The piston of a 50 µL air-displacement pipette slides through a fixed seal and must displace 51.3 µL in a 10.45 mm stroke, then travel 3 mm more. Heights are from the floor of the seal's gland, at rest.

- **Seal:** greased silicone O-ring, 2.4 × 1.5 mm, in a gland of Ø5.05 × 1.7 mm. It needs 10 to 20 % squeeze.
- **Bush above it:** bore Ø2.7 mm.
- **Air bore below it:** Ø3.3 mm, narrowing to Ø2.9 at -23 mm.
- **Head:** PVDF, moulded round the piston's top 7 mm, which ends at 43.5 mm. It pushes the piston down and pulls it up against 0.6 N of seal drag.
- **Return spring:** between the bush, at 5.5 mm, and the head's underside, at 43.5 mm. Its free length is 46 mm.

For cleaning, piston, spring, bush and ring must come out as one set, with the spring relaxed. They bear steam at 121 °C for 20 minutes. 30,000 a year.

The stroke fixes the diameter: 51.3 µL over 10.45 mm is 4.91 mm², or Ø2.5 mm. In the Ø5.05 gland this leaves 1.275 mm for a 1.5 mm cord, a squeeze of 15 %.

Stainless 316 wire withstands the steam. It is cut, ground centreless to ±0.003 mm and polished to Ra 0.1, because it rubs through a soft ring at every stroke.

The length follows from cleaning. With the spring relaxed, the head stands 5.5 + 46 = 51.5 mm above the gland's floor. At 53 mm the piston still reaches 1.5 mm past that floor, so ring and bush stay threaded on it. At full travel its end is 23 mm down, with 0.2 mm a side in the air bore.

The lower end tapers to Ø1.9 over 0.8 mm. That is less than the ring's 2.4 mm bore, so it enters without cutting the ring.

A groove 0.25 mm deep, starting 2 mm from the top, keys the moulded head. It lies inside the head and never meets the seal.

The part in build123d (millimetres):

```python
"""Piston, upright. Its lower end is at z = 0, which at rest is 9.5 mm below the floor of the seal's gland.

piston_z and head_z are the heights of its two ends above the end of the pipette's tip.
"""

from build123d import *

piston_z = 108.5
head_z = 161.5
piston_d = 2.5
lead_in = (0.3, 0.8)
piston_l = head_z - piston_z
piston_outline = [(piston_d / 2 - inset, z) for inset, z in [(lead_in[0], 0), (0, lead_in[1]), (0, piston_l - 4.3), (0.25, piston_l - 4), (0.25, piston_l - 2.3), (0, piston_l - 2),
                                                             (0, piston_l - lead_in[1]), (lead_in[0], piston_l)]]


def profile(*points):
    """Half section of a round piece, from corners (radius, height) or (radius, height, fillet)."""
    with BuildSketch(Plane.XZ) as section:
        Polygon(*[point[:2] for point in points], align=None)
        for r, z, radius in (point for point in points if len(point) > 2):
            fillet(section.vertices().sort_by_distance((r, z))[0], radius)
    return section.sketch


with BuildPart() as piston:
    revolve(profile((0, 0), *piston_outline, (0, piston_l)))

result = piston.part
```
